- Job: holds the gearmotor of a robot's lift on the chassis, against the pull of its crank.
- Datum: deck surface z 0; x 0 on the gearmotor's axis, which runs along y at z 60; y 0 at the gearmotor's mounting face.
- Gearmotor, on the negative y side: flange 144 across, pilot 100 x 12 long, eight M8 threads on a 130 circle, the first 22.5° from x. Its 80 mm output turns inside the pilot and carries the crank, whose hub, 84 across, turns between y 17 and 43.
- The crank's rod pulls along x in the plane y 52, up to z 90: 6 kN in work, 12.7 kN at the drive's peak.
- The deck is free for fastenings from y 20 to 90, x ±75. Behind the mounting face it is hollow down to z -14, and the gearmotor's flange hangs into the hollow to z -12. The position must repeat after removal.
- A lift link passes at x 76 at its nearest, between y 6 and 21, and comes down to z 76.
- Indoors, dry. 1,000 a year.

The rod pulls 52 mm in front of the mounting face, so the foot runs forward under it, and the screws stand close to the plane of the pull. An upright wall and a foot make an angle of constant section. It is sawn from a 6061-T6 extrusion, 16 mm thick and 144 long, and needs no pattern.

Six M10 screws at about 27 kN each hold 6 x 27 x 0.15 = 24 kN by friction, against 12.7 kN. Two 8 mm dowel holes, 110 apart, bring the seat back to its place.

The wall is bored 100 for the pilot. It takes six of the eight flange screws, because the lower two would fall at the foot's underside. The bore also runs a little into the foot.

The wall is as wide as the flange, 144. Its edge at x 72 passes the moving link at 4 mm.

The model, in FreeCAD:

```python
"""Motor seat."""

import math
import FreeCAD as App
import Part
from FreeCAD import Vector

DECK_Z = 46
CRANK_X = -212
CRANK_Z = 106
MOUNT_Y, MOUNT_T, MOUNT_W, MOUNT_FOOT, MOUNT_PILOT, MOUNT_BOLT_R = 58, 16, 144, 88, 100, 65  # the seat ends flush with the reducer's flange, clear of the rear left link
MOUNT_SCREWS = [(CRANK_X + dx, y) for dx in (-55, 0, 55) for y in (112, 134)]
MOUNT_DOWELS = [(x, 90) for x, _ in MOUNT_SCREWS[::4]]
MOUNT_ANGLES = range(-1, 5)  # six of the reducer's eight holes, in steps of 45 degrees
CLEAR = {3: 3.4, 4: 4.5, 5: 5.5, 6: 6.6, 8: 9, 10: 11}
DOWEL_SLIP = 8.03
LEAD_IN = 0.5
Y = Vector(0, 1, 0)
Z = Vector(0, 0, 1)


def sin(a):
    return math.sin(math.radians(a))


def cos(a):
    return math.cos(math.radians(a))


def polar(r, angle):
    return r * cos(angle), r * sin(angle)


def level(points, z):
    return [(x, y, z) for x, y in points]


def bores(piece, points, d, depth, out=Z):
    """Plain holes in the piece, from each point inward."""
    return piece.cut([Part.makeCylinder(d / 2, depth, Vector(*p), -out) for p in points])


def seats(piece, points, d, depth, out=Z):
    """Reamed or bored holes with a lead-in."""
    piece = bores(piece, points, d, depth, out)
    return piece.cut([Part.makeCone(d / 2 + LEAD_IN, d / 2, LEAD_IN, Vector(*p), -out) for p in points])


MOUNT_AXIS, MOUNT_PILOT_L = CRANK_Z - DECK_Z, MOUNT_T + 1  # the bore runs out in the foot
MOUNT_SECTION = [(0, 0), (MOUNT_FOOT, 0), (MOUNT_FOOT, MOUNT_T), (MOUNT_T, MOUNT_T), (MOUNT_T, MOUNT_AXIS + MOUNT_W / 2), (0, MOUNT_AXIS + MOUNT_W / 2)]
MOUNT_BOLTS = [polar(MOUNT_BOLT_R, 22.5 + 45 * k) for k in MOUNT_ANGLES]
MOUNT_FOOT_HOLES, MOUNT_DOWEL_HOLES = ([(x - CRANK_X, y - MOUNT_Y) for x, y in points] for points in (MOUNT_SCREWS, MOUNT_DOWELS))

section = Part.makePolygon([Vector(-MOUNT_W / 2, y, z) for y, z in MOUNT_SECTION + MOUNT_SECTION[:1]])
seat = Part.Face(section).extrude(Vector(MOUNT_W, 0, 0))
seat = seats(seat, [(0, 0, MOUNT_AXIS)], MOUNT_PILOT, MOUNT_PILOT_L, -Y)
seat = bores(seat, [(x, 0, MOUNT_AXIS + z) for x, z in MOUNT_BOLTS], CLEAR[8], MOUNT_T, -Y)
seat = bores(seat, level(MOUNT_FOOT_HOLES, MOUNT_T), CLEAR[10], MOUNT_T)
seat = seats(seat, level(MOUNT_DOWEL_HOLES, 0), DOWEL_SLIP, MOUNT_T, -Z)

result = seat.removeSplitter()
Part.show(result)
```
